Cool 24 power transistors on a drone's controller, in the air that four propellers stir around it, with as little weight as possible; 20 are needed a year. The transistors are 3.4 mm square and 0.9 mm tall, on a 5 x 5 grid of 4 mm pitch about the board's centre with the middle place empty, and the sink is bonded over them with an insulating adhesive that needs an even 0.6 mm. Parts up to 1.5 mm tall surround them, wires are soldered 14.9 mm from the centre on all four sides, grommets 5 mm across stand at the corners of a 25.5 mm square, and a socket of 6 x 4.3 mm sits at x -5.4, y 13.7.

An even layer of adhesive matters most: too thin and the sink may touch a transistor, too thick and heat stays below. So the sink stands on the board on two skirts, 1 mm wide and 1.5 mm tall, just outside the grid. That is 0.9 mm of transistor plus 0.6 mm of adhesive.

It is a plate 2.3 mm thick, milled from 6061 aluminium and anodised. Beyond the transistors its underside steps up by 0.5 mm, which clears the tallest neighbours by the same amount. The step begins 9.7 mm from the centre in x and in y. If in y it began only at the skirts' outer faces, 11.4 mm from the centre, a part 1.5 mm tall would touch the sink past the skirts' ends. The plate stays low only over the skirts, which it must meet, and over the 0.7 mm between them and the transistors, too narrow for such a part.

The outline covers the 19.4 mm grid, but for 0.5 mm along part of one side, and elsewhere spreads to where the neighbours allow. It is cut back at the corners for the grommets and at one edge for the socket, and it stays within 13 mm of the centre on every side, clear of the soldered wires. Its inside corners have a 1.7 mm radius, so a 3 mm cutter can go round them. The step's four inside corners, beside the skirts' ends, have 0.6 mm and take a 1 mm cutter. The top edge has a 0.5 mm chamfer.

The model, in build123d:

```python
"""Heat sink. Stands on its two skirts, on z = 0."""

import math
from build123d import *

BOARD = 33
FET_H = 0.9
BOND_T = 0.6
SINK_T, SINK_CHAMFER, SINK_CORNER, SINK_NOOK = 2.3, 0.5, 1, 1.7
SINK = [(-9.3, -11.4), (9.3, -11.4), (11.4, -8.5), (11.4, 0.4), (9.2, 2.6), (9.2, 12.8), (-0.8, 12.8), (-0.8, 10), (-9.6, 10), (-11.4, 8.4), (-11.4, 0), (-12.4, -1), (-12.4, -8.5)]
SINK_NOOKS = (4, 7, 10)  # its inside corners
SKIRT_W, SKIRT_Y = 1, 10.9
SKIRTS = [(0, -SKIRT_Y, 16), (4.2, SKIRT_Y, 6)]  # x, y, length
SINK_SEAT, SINK_RELIEF = (19.4, 19.4), 0.5  # the low part of the underside, as wide as the transistors in x and y; beyond it, but for the skirts' places, the underside steps up by 0.5
RELIEF_NOOK = 0.6  # the step's inside corners, for a 1 mm cutter
ON_BASE = (Align.CENTER, Align.CENTER, Align.MIN)


def heat_sink_outline():
    with BuildSketch() as plan:
        Polygon(*SINK, align=None)
        for k, corner in enumerate(SINK):
            fillet(min(plan.vertices(), key=lambda v: math.dist((v.X, v.Y), corner)), SINK_NOOK if k in SINK_NOOKS else SINK_CORNER)
    return plan.sketch


plan = heat_sink_outline()
with BuildPart() as sink:
    extrude(Pos(0, 0, FET_H + BOND_T) * plan, amount=SINK_T)
    chamfer(sink.edges().group_by(Axis.Z)[-1], SINK_CHAMFER)
    with BuildSketch(Plane.XY.offset(FET_H + BOND_T)) as relief:
        Rectangle(BOARD, BOARD)
        Rectangle(*SINK_SEAT, mode=Mode.SUBTRACT)
        for x, y, length in SKIRTS:  # the plate stays low out to each skirt's outer face, so that the skirt joins it
            with Locations((x, y / 2)):
                Rectangle(length, abs(y) + SKIRT_W, mode=Mode.SUBTRACT)
        fillet([v for v in relief.vertices() if abs(v.X) < SINK_SEAT[0] / 2 - 1 and abs(v.Y) < SINK_SEAT[1] / 2 + 1], RELIEF_NOOK)
    extrude(amount=SINK_RELIEF, mode=Mode.SUBTRACT)
    for x, y, length in SKIRTS:
        with Locations((x, y)):
            Box(length, SKIRT_W, FET_H + BOND_T, align=ON_BASE)

result = sink.part
```
